- The turning half of a screen's tilt hinge.
- Datum: the hinge axis and the middle plane.
- Two fixed steel ears, inner faces 78 mm apart and 3.04 thick. A 1.6 mm friction washer lies on each side of each ear, and M8 bolts pass through.
- Each ear has two noses reaching 14.4 from the axis, 28.7° beyond either end of the 85° tilt. They are to stop this part.
- Inside each ear sits a washer with a flat edge 12.85 from the axis, which must turn with this part.
- The screen's upright, a plate 44 wide and 4.8 thick, is welded on top, 13.5 to 18.3 behind the axis.
- Loads: 4.8 N m of hinge friction, and a 100 N sideways slap 200 mm above the axis.
- 800 a year.

A channel bent from one strip does all the jobs. Its ears go outside the fixed ones, 87.3 mm apart inside, which is exactly the fixed ears with their outer friction washers.

The web's height is what matters. Its underside lies 13 mm from the axis: close enough for the insides of its bends to land on the ears' noses at both ends of the tilt, and for the flat washers to bear on it with 0.15 mm of play. No separate stop or key is needed.

The web is 31 mm deep, from 11 in front of the axis to 20 behind, so the upright stands fully on it.

The sideways slap pulls one ear up and pushes the other down with about 220 N. That bends the web beside the upright with 5.2 N m, or 86 MPa at 3.42 mm thickness, comfortable in S355.

The 8.3 mm pivot holes are drilled in line after bending, so the hinge doesn't bind.

The part in CadQuery (millimetres):

```python
"""Yoke."""

import math
import cadquery as cq

SHEET = 3.04
BEND_R = 3
PIVOT_HOLE = 8.3
EAR_IN = 39
YOKE_T, YOKE_SPAN, YOKE_WEB, YOKE_EAR = 3.42, (-11, 20), 13, 11
YOKE_IN = EAR_IN + SHEET + 1.6
CORNER_R = 4


def polar(r, angle, centre=(0, 0)):
    return (centre[0] + r * math.cos(math.radians(angle)), centre[1] + r * math.sin(math.radians(angle)))


# the straight that touches both the round of the ear and its small corner
corner = (YOKE_SPAN[1] - CORNER_R, CORNER_R)
touch = math.degrees(math.atan2(corner[1], corner[0]) + math.asin((YOKE_EAR - CORNER_R) / math.hypot(*corner))) - 90

# side outline over the full width, with the outside of the bends
yoke = (
    cq.Workplane("XY")
    .moveTo(-YOKE_EAR, 0)
    .threePointArc((0, -YOKE_EAR), polar(YOKE_EAR, touch))
    .lineTo(*polar(CORNER_R, touch, corner))
    .threePointArc(polar(CORNER_R, touch / 2, corner), (YOKE_SPAN[1], CORNER_R))
    .lineTo(YOKE_SPAN[1], YOKE_WEB + YOKE_T)
    .lineTo(YOKE_SPAN[0], YOKE_WEB + YOKE_T)
    .close()
    .extrude(YOKE_IN + YOKE_T, both=True)
    .edges("|X and >Y")
    .fillet(BEND_R + YOKE_T)
)

# the room between the ears
inside = (
    cq.Workplane("XY")
    .box(4 * YOKE_SPAN[1], 2 * YOKE_WEB, 2 * YOKE_IN)
    .edges("|X and >Y")
    .fillet(BEND_R)
)
pivot = cq.Workplane("XY").circle(PIVOT_HOLE / 2).extrude(2 * YOKE_IN, both=True)

result = yoke.cut(inside).cut(pivot)
```
